A belt idler in a small robot turns on a post that stands out from a thin steel side wall. This part backs the wall where the post sits, and guides the post as it is moved to tension the belt.
- Wall: 1.52 mm sheet, with a vertical slot for the M6 screw that draws the post against this part from outside.
- Post: 18.5 mm diameter; its end has a tenon 10 mm wide, 18.5 mm tall and 2.5 mm long. It must slide 12 mm vertically and not turn.
- Heights from the wheel axle line: middle of the post's travel +17.9 mm, pan floor −37.5 mm, underside of the top ledge +47.6 mm.
- Load: the belt pushes up with 230 N, 27 mm from this part's face. A screw above the post, 7 mm from the face, takes the push itself; the tilting moment comes here.
- Inside the body, dry; 1,000 a year.

The moment is 230 N × (27 − 7) mm = 4.6 N·m, too much to leave to thin sheet round a slot. A flat steel plate, 3.04 mm thick and 78 mm tall, spreads it: at its ends that is only about 60 N. Laser cutting gives the whole shape, and steel can be welded to the wall.

The window is 10.25 mm wide, so the tenon slides with 0.25 mm of play and can't turn. It is 30.5 mm tall: the post's 18.5 mm plus 12 mm of travel. The post is wider than the window, so a shoulder about 4 mm wide bears on the plate at each side. Since the plate is 0.5 mm thicker than the tenon is long, the M6 screw clamps those shoulders and the tenon never bottoms on the wall.

The window sits above the plate's middle, which lets the plate use most of the height between floor and ledge.

The part in build123d (millimetres):

```python
"""Idler plate. The origin is the plate's middle, 5 mm above the wheel axle line; y points up.
The post bears on the face at z = 0, and the other face lies on the wall. AXLE_Z and IDLER_PLATE_Z are heights above the ground."""

import math
from build123d import *

WHEELBASE = 360
TYRE_D = 200
AXLE_Y, AXLE_Z = WHEELBASE / 2, TYRE_D / 2
PLATE = 3.04
IDLER_PLATE = (30, 78)
IDLER_PLATE_Z = 105
BELT_PITCH = 5
BELT_TEETH = 181
PULLEY_TEETH = 36
BELT_BACK = 1.17
PITCH_R = PULLEY_TEETH * BELT_PITCH / (2 * math.pi)
IDLER_D = 36
IDLER_TRAVEL = 12
POST_D = 18.5
TENON_W = 10
TENON_PLAY = 0.25


def belt_runs(drop):
    """Slope and length of the two upper runs, when the idler's centre lies drop under the height at which it would just touch."""
    reach = PITCH_R + BELT_BACK + IDLER_D / 2
    rise = reach - drop
    return math.asin(reach / math.hypot(AXLE_Y, rise)) - math.atan2(rise, AXLE_Y), math.sqrt(AXLE_Y**2 + rise**2 - reach**2)


def idler_drop():
    """How far the idler presses the belt down to take up its length."""
    low, high = 0, 40
    for _ in range(40):
        slope, run = belt_runs(drop := (low + high) / 2)
        length = WHEELBASE + 2 * run + 2 * PITCH_R * (math.pi + slope) + 2 * slope * (IDLER_D / 2 + BELT_BACK)
        low, high = (drop, high) if length < BELT_TEETH * BELT_PITCH else (low, drop)
    return drop


IDLER_RISE = PITCH_R + BELT_BACK + IDLER_D / 2 - idler_drop()

with BuildPart() as plate:
    with BuildSketch():
        RectangleRounded(*IDLER_PLATE, 4)
        with Locations((0, AXLE_Z + IDLER_RISE - IDLER_PLATE_Z)):
            RectangleRounded(TENON_W + TENON_PLAY, POST_D + IDLER_TRAVEL, 1, mode=Mode.SUBTRACT)
    extrude(amount=PLATE)

result = plate.part
```
